A gripper's cable, 4 mm thick, lies as a flat coil in a flooded housing, so that the gripper can turn beneath it. Close that housing from below. It is 107 mm wide and runs from 39 mm in front of the turning axis to 34 mm behind it, with 20 mm corners at the back. Four M3 threads lie at ±39 mm, 33.5 mm in front and 28.5 mm behind. A turning boss, 46 mm across, rises through the middle. Only 4 mm separate the housing's lower face from the gripper's flat top, which sweeps past below. Sand must fall out and the cable must stay in. Two pieces a year, for use in sea water.

Everything depends on the 4 mm gap. A 3 mm sheet leaves 1 mm for the gripper to pass, and the screws must not stand out below it. I use countersunk M3, whose heads need about 1.9 mm of the thickness.

The outline follows the housing. Laser cutting gives it from 6061 sheet without any tool, and the holes are then drilled and countersunk. The middle hole is 48 mm, 1 mm clear of the turning boss all round.

Twelve drain holes of 3.4 mm lie in two rows on both sides of the boss, at 30, 38 and 46 mm from the centre, under the coil. Sand falls through them, while the 4 mm cable can't slip into one and be caught by the gripper. The sheet only carries the coil's weight, so it needs no ribs.

The part in CadQuery (millimetres):

```python
"""Coil floor. Sand falls out through holes that are smaller than the lead"""

import cadquery as cq


class GRIP_NECK:
    boss = 46


class COIL:
    w, length, y = 107, 73, -2.5
    corner = 20
    pitch = (78, 62)
    floor = 3
    play = 1


CLEAR = {3: 3.4}


def corners(w, h, x=0, y=0):
    return [(x + a * w / 2, y + b * h / 2) for a in (-1, 1) for b in (-1, 1)]


COIL_SCREWS = corners(*COIL.pitch, 0, COIL.y)

c = COIL
m = 3
floor = (
    cq.Workplane("XY")
    .center(0, c.y)
    .rect(c.w, c.length)
    .extrude(c.floor)
    .edges("|Z and >Y")
    .fillet(c.corner)
)
floor = (
    floor.faces(">Z")
    .workplane(origin=(0, 0, 0))
    .pushPoints([spot for x in (30, 38, 46) for spot in corners(2 * x, 16, 0, c.y)])
    .hole(CLEAR[3])
)
floor = (
    floor.faces(">Z")
    .workplane(origin=(0, 0, 0))
    .hole(GRIP_NECK.boss + 2 * c.play)
)

# seen from below, y runs the other way
floor = (
    floor.faces("<Z")
    .workplane(origin=(0, 0, 0))
    .pushPoints([(x, -y) for x, y in COIL_SCREWS])
    .cskHole(CLEAR[m], 2 * 1.12 * m, 90)
)

result = floor
```
